One small connector is to do two jobs in a walking toy. Four of them hang the rods of two skids, two to each, from the crank pins; four more stand on the floor as the feet of the legs.

- Pin: 2 mm steel. The connector turns on it, dry, at up to 190 rpm.
- Space along the pin, between crank and cap: 5.4 mm, with 0.2 mm of play on each side.
- Rod or leg: 2 mm steel, square to the pin and in line with its axis. Its pressed end has a 0.3 mm chamfer and a fine straight knurl, 2.06 mm over the crests. It must hold by friction and stop at a repeatable depth, since that sets the toy's height.
- Worst pull between pin and rod: 13 N, with the toy held and the motor running.
- As a foot, it rests on smooth floors and must not scratch them.
- Pressed on by hand; 800,000 a year.

The pin's gap sets the body: a barrel 5 mm long and 5 mm across, with a 2.2 mm cross hole that runs freely. At 190 rpm the surface speed is only 0.02 m/s. Even 13 N gives 13 / (2 × 5) = 1.3 MPa, so PP can run dry on steel. The same barrel, lying on its side, makes a smooth foot.

A 4.9 mm stem rises from the barrel to 7.5 mm above the pin's axis. Its 1.98 mm socket is 0.08 mm under the rod's knurl and 5.7 mm deep; between the lead-in and the rod's chamfer it grips over 5.1 mm. The socket's floor is 1.8 mm from the axis, so every rod stops at the same height and 0.7 mm of plastic keeps it out of the running hole. The wall round the socket is almost 1.5 mm.

It is moulded. The mould opens along the cross hole, and one side core forms the socket. A lead-in at the mouth helps small hands start the rod.

The model, in OpenSCAD:

```openscad
// T-joint. Cross hole along x, socket upward.

$fn = 96;

TIGHT = 1.98;  // 0.08 under the rod's knurl; the rod goes home with 25 to 70 N
RUNNING = 2.2;
LEAD_IN = 0.3;
TEE_D = 5;
TEE_L = 5;
TEE_CHAMFER = 0.2;
TEE_STEM_D = 4.9;
TEE_STEM = 7.5;
TEE_FILLET = 0.3;
TEE_FLOOR = 1.8;  // from the cross hole's axis to the socket's floor
eps = 0.01;

// Cylinder along x with chamfered ends
module barrel() {
    rotate([0, 90, 0])
        hull() {
            cylinder(d = TEE_D, h = TEE_L - 2 * TEE_CHAMFER, center = true);
            cylinder(d = TEE_D - 2 * TEE_CHAMFER, h = TEE_L, center = true);
        }
}

// Upright cylinder with a rounded top edge
module stem() {
    r = TEE_STEM_D / 2;
    steps = 24;
    rotate_extrude()
        polygon(concat(
            [[0, 0], [r, 0]],
            [for (i = [0 : steps])
                let (a = 90 * i / steps)
                [r - TEE_FILLET + TEE_FILLET * cos(a),
                 TEE_STEM - TEE_FILLET + TEE_FILLET * sin(a)]],
            [[0, TEE_STEM]]
        ));
}

// Blind hole from the top, with its lead-in
module socket() {
    r = TIGHT / 2;
    rotate_extrude()
        polygon([
            [0, TEE_FLOOR],
            [r, TEE_FLOOR],
            [r, TEE_STEM - LEAD_IN],
            [r + LEAD_IN + eps, TEE_STEM + eps],
            [0, TEE_STEM + eps]
        ]);
}

module tee() {
    difference() {
        union() {
            barrel();
            stem();
        }
        rotate([0, 90, 0])
            cylinder(d = RUNNING, h = TEE_L + 2 * eps, center = true);
        socket();
    }
}

tee();
```
